- This sheet belongs to the outer ring of a servo motor's stator, which closes the magnetic path round nine wound teeth and passes their heat to the housing.
- Teeth: 4.6 wide, tips on a 45.64 mm diameter, at 30° and every 40° from the datum; pressed in along the axis. They carry about 1.6 T at up to 335 Hz.
- Coils reach 21.7 mm from the axis, with 0.5 mm of film over them.
- Housing: aluminium, bore 50 mm, about 100 °C in service; it must still grip then.
- A setting mandrel clocks the stack with a round-nosed key of 2 mm, 25.4 mm from the axis at 30°.
- Peak torque 4.1 N m. The stack is 75 mm long, and 12,000 stacks are built a year.

Each tooth's flux splits and goes both ways round the ring, so the ring needs at least half a tooth's width, 2.3 mm. With a 44.6 mm bore it is 2.7 mm thick between teeth and runs near 1.4 T, clear of the coils' film.

The sheet is 0.35 mm M270-35A, phosphate-coated against eddy currents. A progressive die punches the tooth seats, then bore and notch, and blanks the ring.

The seats are cut to 45.6 mm, 0.04 under the tips, so the teeth press in. They are 4.64 wide, so the sides slide. The outside is 50.08 mm. Aluminium outgrows steel by 11×10⁻⁶ × 50 × 80 = 0.044 mm when hot, which leaves about 0.036 of grip. The mandrel's notch bites 0.6 mm into the edge and leaves 1.6 mm of steel behind that tooth.

CAD program (build123d, mm):

```python
"""Yoke lamination."""

import math
from build123d import *

SLIP = 0.04  # play of a tooth in its seat, across its width
STATOR_D = 50
SLOTS = 9
SHEET = 0.35
YOKE_BORE = 44.6
TOOTH_W = 4.6
STAR_D = 45.6
SHRINK_FIT = 0.08
NOTCH_D, NOTCH_DEPTH = 2, 0.6  # keys the yoke to the setting mandrel, which the housing's rear dowel clocks
TOOTH_ANGLES = [30 + 360 / SLOTS * k for k in range(SLOTS)]


def polar(radius, angle):
    return radius * math.cos(math.radians(angle)), radius * math.sin(math.radians(angle))


def tooth_seat():
    with BuildSketch() as seat:
        with Locations((YOKE_BORE / 2, 0)):
            Rectangle(TOOTH_W, TOOTH_W + SLIP)
        Circle(STAR_D / 2, mode=Mode.INTERSECT)
    return seat.sketch


NOTCH_PLACE = polar((STATOR_D + NOTCH_D) / 2 - NOTCH_DEPTH, TOOTH_ANGLES[0])

with BuildPart() as lamination:
    with BuildSketch():
        Circle((STATOR_D + SHRINK_FIT) / 2)
        Circle(YOKE_BORE / 2, mode=Mode.SUBTRACT)
        with PolarLocations(0, SLOTS, TOOTH_ANGLES[0]):
            add(tooth_seat(), mode=Mode.SUBTRACT)
        with Locations(NOTCH_PLACE):
            Circle(NOTCH_D / 2, mode=Mode.SUBTRACT)
    extrude(amount=SHEET)

result = lamination.part
```
